On a handheld plastic welding extruder, this ring joins the rear of the hot barrel to the second hand's grip and the hot-air jacket, and it carries the jacket's earth. Measured rearward from the jacket flange (58.5 mm across, three 4.3 mm holes on a 51 mm circle, one of them at the top), the barrel's 42.7 mm flange starts at 3 mm with four 4.5 mm holes on a 33 mm circle, the first 45° from the top, a 42.95 mm boss with matching M4 threads runs from 9 to 29 mm, and a loose insulating ring, 70 mm across, starts at 27 mm and must be pressed rearward. The ring goes on over the 24 mm barrel and lets a 5.9 mm bush and a sensor lead through, 16.5 mm from the axis at 12° right and 13° left of the top; the grip's 13 mm steel band, 64.1 mm in bore and centred at 20 mm, swings when eased and transmits 18 N m; 3,000 a year.

The collar must carry a clamped grip and a jacket, yet bolt up against the barrel alone. I turn it from 6061-T6, since nearly every face is round, and plate it with nickel, because anodising would insulate the jacket's earth.

A 3 mm web seats on the barrel flange under four M4 bolts. At 16.5 mm radius, 18 N m puts about 270 N on each. The 43 mm bore centres on the boss, and the collar ends 0.5 mm short of the insulating ring, so that ring can't take the bolts' load. A recess there leaves 1.6 mm for an O-ring of 2 mm cord, which presses the ring home.

The band runs on a 64 mm seat. A 66 mm bead stops it in front and the insulating ring behind. Round the bore the wall is about 10 mm thick, enough for the jacket's three M4 threads, 10 mm deep, to lie beside the bore. In front, a 58.8 mm recess centres the jacket flange.

The model, in OpenSCAD:

```openscad
/* Collar. z runs rearward from the jacket flange's rear face, and y points to the tool's top.
   Names that end in _X are stations along the barrel, counted from a point 157 mm ahead of that face. */

$fn = 192;
eps = 0.01;

BARREL_X = 26;
BARREL_L = 140;
BARREL_D = 24;
BARREL_BOLT_R = 16.5;
LEAD_BUSH_NECK = 6;
// mains and sensor pass the flange in holes of their own
LEAD_HOLE_R = 16.5;
COIL_LEAD_ANGLE = 78;
SENSOR_LEAD_ANGLE = 103;
SENSOR_HOLE_D = 4;
JACKET_FLANGE_X = 155;
JACKET_FLANGE_D = 58.5;
JACKET_FLANGE_T = 2;
JACKET_BOLT_R = 25.5;
COLLAR_D = 61;
COLLAR_RIM = 5;
COLLAR_WEB = 3;
BAND_SEAT_D = 64;
JACKET_BOLT_DEPTH = 10;
RING_LIP = 2;
// the collar seats on the barrel alone, and an O-ring 43 x 2 presses the ring home
RING_PLAY = 0.5;
RING_CORD = 2;
RING_SQUEEZE = 0.4;
RING_CORD_ROOM = 2.7;
HANDLE_X = 177;
BAND_W = 13;
BOSS_D = 43;
BOSS_L = 20;
LEAD_IN = 0.5;
EDGE = 0.3;
COLLAR_X = JACKET_FLANGE_X + JACKET_FLANGE_T;
COOLER_X = BARREL_X + BARREL_L;
RING_X = COOLER_X + BOSS_L - RING_LIP;
COLLAR_L = RING_X - RING_PLAY - COLLAR_X;
M4_PITCH = 0.7;

function polar(radius, angle) = [radius * cos(angle), radius * sin(angle)];

BARREL_BOLTS = [for (k = [0:3]) polar(BARREL_BOLT_R, 45 + 90 * k)];
JACKET_BOLTS = [for (k = [0:2]) polar(JACKET_BOLT_R, 90 + 120 * k)];
LEAD_HOLE = polar(LEAD_HOLE_R, COIL_LEAD_ANGLE);
SENSOR_HOLE = polar(LEAD_HOLE_R, SENSOR_LEAD_ANGLE);

// A round piece about z; the profile's points are [diameter, z].
module turned(profile) {
    rotate_extrude() polygon([for (p = profile) [p[0] / 2, p[1]]]);
}

// A hole along z, open at both ends.
module drill(d, z0, z1) {
    translate([0, 0, z0 - eps]) cylinder(d = d, h = z1 - z0 + 2 * eps);
}

// A blind thread that runs up from z = 0, with its core hole three pitches deeper.
module tapped(d, pitch, depth, angle = 140) {
    core = d - pitch;
    core_depth = depth + 3 * pitch;
    turned([
        [0, -eps], [d, -eps], [d, depth], [core, depth], [core, core_depth],
        [0, core_depth + core / 2 / tan(angle / 2)]
    ]);
}

lip = HANDLE_X - BAND_W / 2 - 0.2 - COLLAR_X;
recess = JACKET_FLANGE_D + 0.3;
bead = BAND_SEAT_D + 2;
taper = [(BAND_SEAT_D - COLLAR_D) / 2, lip - 2 + COLLAR_RIM];
rim_edge = EDGE * taper / norm(taper);  // the chamfer's leg along the tapered skin
outside = [
    [COLLAR_D - 2 * EDGE, -COLLAR_RIM],
    [COLLAR_D + 2 * rim_edge[0], -COLLAR_RIM + rim_edge[1]],
    [BAND_SEAT_D, lip - 2], [bead, lip - 1], [bead, lip], [BAND_SEAT_D, lip],
    [BAND_SEAT_D, COLLAR_L - LEAD_IN], [BAND_SEAT_D - 2 * LEAD_IN, COLLAR_L]
];
gland = BOSS_D + 2 * RING_CORD_ROOM;
floor_z = COLLAR_L + RING_PLAY + RING_SQUEEZE - RING_CORD;
inside = [
    [gland, COLLAR_L], [gland, floor_z],
    [BOSS_D + 2 * EDGE, floor_z], [BOSS_D, floor_z - EDGE],
    [BOSS_D, COLLAR_WEB], [BARREL_D + 1, COLLAR_WEB], [BARREL_D + 1, 0],
    [recess, 0], [recess, -COLLAR_RIM]
];

difference() {
    turned(concat(outside, inside));
    for (at = BARREL_BOLTS) translate(at) drill(4.5, 0, COLLAR_WEB);
    translate(LEAD_HOLE) drill(LEAD_BUSH_NECK, 0, COLLAR_WEB);
    translate(SENSOR_HOLE) turned([
        [0, -eps],
        [SENSOR_HOLE_D + 2 * (LEAD_IN + eps), -eps],  // spares the lead's sleeve
        [SENSOR_HOLE_D, LEAD_IN],
        [SENSOR_HOLE_D, COLLAR_WEB + eps],
        [0, COLLAR_WEB + eps]
    ]);
    for (at = JACKET_BOLTS) translate(at) tapped(4, M4_PITCH, JACKET_BOLT_DEPTH);
}
```
